- The pin about which a front wheel's upright turns when steering.
- It stands between two steel forks, whose facing bases are 147 mm apart. Each base is 5 mm thick with a 13 mm hole on the pin's axis. The forks hinge on pivots 38 mm beyond the pin's ends.
- The upright turns on two greased bronze bushes, centred 13 mm from each end. They are bored 20.06 mm and then pressed in with 0.06 mm of interference.
- In a jolt the bushes push with 2.4 kN each, in opposite directions, and the pivots answer with 1.3 kN each. The pin also holds the forks together against 2.5 kN.
- Mud gets near it. Wear must fall on the bushes.
- 4,000 a year.

Wear belongs in the bushes, so the pin must be hard and smooth. I take hardened 20 mm shaft steel, saw it to 147 mm, tap both ends and grind it to 19.95 mm. Pressing may close the bushes to 20.00 mm, which still leaves 0.05 mm for grease.

The forks are held by an M12 screw into each end, through the 13 mm holes. The pin's flat ends then clamp against the bases, and nothing projects along the running surface. The threads are 28 mm deep, enough for a 30 mm screw through a 5 mm base.

The threaded holes make the ends the weakest place. At a bush's middle the bending is 1.3 kN x 51 mm = 66 Nm. With the thread taken out 677 mm³ remain, so the stress is about 98 MPa, modest for this steel. The pin is left uncoated, as it runs in grease.

The part in CadQuery (millimetres):

```python
"""Kingpin."""

import cadquery as cq
from math import copysign, cos, radians, sin, tan

RAIL = (50, 90, 4)
PLATE_T = 6
RAIL_TOP = 375
DECK_TOP = RAIL_TOP + PLATE_T
EYE_BORE = 24
CLEVIS_H = 38
LEAF_FLAT = 120
LEAF_ARCH_R = 400
FRONT_LEAF = (350, -7, 6)  # half_span, slope, t
FRONT_PACK = 3 * FRONT_LEAF[2]
KINGPIN_D, KINGPIN_LEAN, CASTER = 19.95, 13, 5
SPRING_SEAT = (330, 100, 50, 6)
KINGPIN_THREAD = (12, 1.75, 28)


def span(pair):
    return pair[1] - pair[0]


def tapped(d, pitch, depth):
    """A blind thread into -z of the origin, with the deeper tap drill."""
    core, deep = round(d - pitch, 1), depth + 3 * pitch
    point = core / 2 / tan(radians(59))
    return (
        cq.Workplane("XZ")
        .polyline([
            (0, 0),
            (d / 2, 0),
            (d / 2, -depth),
            (core / 2, -depth),
            (core / 2, -deep),
            (0, -deep - point),
        ])
        .close()
        .revolve(360, (0, 0), (0, 1))
    )


def leaf_shape(leaf):
    """The straight length between a leaf's arch and its eye, the eye's height over the leaf's middle, and the eye's radius."""
    half_span, slope, t = leaf
    a, eye = radians(slope), (EYE_BORE + t) / 2
    run = (half_span - LEAF_FLAT / 2 - LEAF_ARCH_R * abs(sin(a)) + eye * sin(a)) / cos(a)
    return run, copysign(LEAF_ARCH_R, a) * (1 - cos(a)) + run * sin(a) + eye * cos(a), eye


LEAF_SEAT_Z = RAIL_TOP - RAIL[1] - SPRING_SEAT[2]
LOWER_PIVOT_Z, UPPER_PIVOT_Z = LEAF_SEAT_Z - FRONT_PACK + FRONT_LEAF[2] / 2 + leaf_shape(FRONT_LEAF)[1], DECK_TOP + CLEVIS_H
PIVOT_SPAN = (UPPER_PIVOT_Z - LOWER_PIVOT_Z) / (cos(radians(CASTER)) * cos(radians(KINGPIN_LEAN)))
KINGPIN_Z = (CLEVIS_H, PIVOT_SPAN - CLEVIS_H)

thread = tapped(*KINGPIN_THREAD)

pin = (
    cq.Workplane("XY")
    .circle(KINGPIN_D / 2)
    .extrude(span(KINGPIN_Z))
    .cut(thread.translate((0, 0, span(KINGPIN_Z))))
    .cut(thread.rotate((0, 0, 0), (1, 0, 0), 180))
)

result = pin
```
